Design the cam that trips a drone's ball latch. Datum: the servo shaft's axis, x outward, z up.

A pawl pivots at (-2, 14) and carries a 4 mm steel pin, which rests at (-8.3, -6). Pushed inboard, the pawl lets go after 14 degrees and meets a hard stop at 21. The servo turns 100 degrees in use, from x towards -z, but may overrun to 120, and must never stall against that stop. At rest the cam may not touch the pin.

The pin resists with about 20 N, more when powder lies on it. The servo is rated at 0.5 N m. Its shaft has a 25-tooth, 5 mm spline, 4 mm long, and an M2.5 screw in its end. The pin lies alongside the first 8 mm from the shaft's shoulder. 180 a year.

An eccentric spreads the pawl's stroke over the whole of the servo's travel, and it cannot push further than its own throw. I make it 18 mm across, set 4 mm off the shaft.

Its far side reaches 13 mm, which puts the pin's centre at most 15 mm from the shaft. That is 20 degrees of pawl, one short of the stop, so an overrun does no harm. At rest the nose points down and outward, 0.6 mm clear of the pin. The pawl lets go at about 73 degrees.

The torque is 20 N × (4 mm + 0.3 × 9 mm) = 0.13 N m, about a quarter of the rating, which leaves room for powder.

It is milled from 6061-T6, 8 mm thick, and hard anodised against the steel pin. The spline is broached 4.5 mm deep, and a pilot hole runs on to 6 mm for the chips. The hole is plugged while the cam is anodised: a 0.05 mm coat would take 0.05 mm off its diameter, and the spline has only 0.04 mm of play.

CAD program (FreeCAD, mm):

```python
"""Latch cam, drawn with the servo shaft's axis along z, its shoulder at z = 0, and the nose along x."""

from math import cos, radians, sin

import FreeCAD as App
import Part
from FreeCAD import Vector

ECCENTRIC_D = 18
ECCENTRIC_OFFSET = 4
CAM_T = 8
SPLINE_D = 5
SPLINE_ROOT = 4.4
SPLINE_TEETH = 25
SPLINE_PLAY, BROACH_DEPTH, BROACH_PILOT = 0.04, 4.5, (4.6, 6)  # the pilot hole runs on past the teeth, for the chips
CLEAR = {2.5: 2.9, 3: 3.4, 4: 4.5, 6: 6.6}


def circle_of(d, count, start=0):
    return [Vector(d / 2 * cos(radians(start + k * 360 / count)), d / 2 * sin(radians(start + k * 360 / count)), 0) for k in range(count)]


def bore(d, depth):
    return Part.makeCylinder(d / 2, depth, Vector(0, 0, -depth))


def spline_points(play=0):
    tips, roots = circle_of(SPLINE_D + play, SPLINE_TEETH), circle_of(SPLINE_ROOT + play, SPLINE_TEETH, 180 / SPLINE_TEETH)
    return [point for tooth in zip(tips, roots) for point in tooth]


cam = Part.makeCylinder(ECCENTRIC_D / 2, CAM_T, Vector(ECCENTRIC_OFFSET, 0, -CAM_T))
cam = cam.cut(bore(CLEAR[2.5], CAM_T))
cam = cam.cut(bore(*BROACH_PILOT))

points = spline_points(SPLINE_PLAY)
spline = Part.Face(Part.makePolygon(points + points[:1]))
cam = cam.cut(spline.extrude(Vector(0, 0, -BROACH_DEPTH)))

result = cam.removeSplitter()
Part.show(result)
```
